Each battery module has an on-off switch behind its front panel. This part lets a user turn it with a screwdriver or thin coin and see its state, but not knock it by accident. Distances in mm, rearward from the panel's front face:

- Switch shaft: 6 in diameter, with a flat that leaves 4.5, 12 long. Its tip is at 3. The flat faces up in the "on" position.
- It turns 90° between detents, with about 0.1 N m. "On" must read as a level mark.
- Panel: a hole 11.4 in diameter. Its rear face is at 2.6, and it is fitted after this part.
- Behind, the space is free to 25.
- The part must not fall out or be pulled out from the front.
- Indoor use, beside lithium cells: flame-retardant.
- 8,000 a year.

To be safe from knocks the part is a disc flush with the panel, 11 mm in diameter in the 11.4 mm hole. A slot across its face, 1.8 mm wide and 1.5 mm deep, takes the blade and is the level mark for "on".

The panel goes on afterwards, so it can do the retaining. A 13 mm flange sits 0.5 mm behind it and cannot pass the hole. No screw or clip is needed.

A hub reaches back to 12 mm and holds the shaft over 9 mm. Its bore is 6.1 mm with a flat that keys it to the shaft. Only the 3 mm nearest the shaft's tip are straight. The rest widens toward the mouth, so the knob starts easily and the core pin draws out. Between slot and bore 1.5 mm of plastic remains.

It is moulded in flame-retardant PC-ABS, parted under the flange.

The model, in CadQuery:

```python
"""Switch knob. The slotted on-off disc; its face is z = 0, and its flange behind the bezel keeps it on the shaft."""

import math

import cadquery as cq

FRONT_WALL_Y = 28
BEZEL_WALL = 1.8
PLATE_Y = -7
PLATE_T = 0.8
SEAT_Y = PLATE_Y + PLATE_T
BEZEL_BACK_Y = SEAT_Y + BEZEL_WALL
ROOT_R = 0.5
DISC_D = 11
DISC_FLANGE_D = 13
DISC_FLANGE_T = 1.2
DISC_SLOT = (1.8, 1.5)
DISC_PLAY = 0.5
SHAFT_D = 6
SHAFT_L = 32
SHAFT_FLAT = 4.5
SHAFT_PLAY = 0.1


def keyed(workplane, grow=0):
    """The shaft's round with its flat, grown all round."""
    r = (SHAFT_D + SHAFT_PLAY) / 2 + grow
    y = SHAFT_FLAT - SHAFT_D / 2 + grow
    x = math.sqrt(r**2 - y**2)
    return workplane.moveTo(x, y).threePointArc((0, -r), (-x, y)).close()


flange, shaft_end = PLATE_Y - BEZEL_BACK_Y - DISC_PLAY, PLATE_Y - FRONT_WALL_Y + SHAFT_L
flange_back = flange - DISC_FLANGE_T
hub_end = shaft_end - 9

knob = (
    cq.Workplane("XZ")
    .polyline(
        [
            (0, 0),
            ((DISC_D - 0.1) / 2, 0),
            (DISC_D / 2, flange),
            (DISC_FLANGE_D / 2, flange),
            (DISC_FLANGE_D / 2, flange_back),
            (8.8 / 2, flange_back),
            (8.6 / 2, hub_end),
            (0, hub_end),
        ]
    )
    .close()
    .revolve(360, (0, 0), (0, 1))
)
knob = knob.edges(">Z").fillet(0.4)

# the roots of the disc and the hub on the flange
knob = (
    knob.edges("%CIRCLE")
    .filter(lambda e: min(abs(e.radius() - DISC_D / 2), abs(e.radius() - 8.8 / 2)) < 0.001)
    .fillet(ROOT_R)
)

slot = cq.Workplane("XY").box(DISC_D, DISC_SLOT[0], 2 * DISC_SLOT[1]).edges("|X").fillet(ROOT_R)
knob = knob.cut(slot)

# keyed by the shaft's flat
seat = keyed(cq.Workplane("XY", origin=(0, 0, shaft_end))).extrude(-3)
mouth = keyed(cq.Workplane("XY", origin=(0, 0, hub_end)), 6 * math.tan(math.radians(0.6)))
mouth = keyed(mouth.workplane(offset=6)).loft(ruled=True)
knob = knob.cut(seat).cut(mouth)

result = knob
```
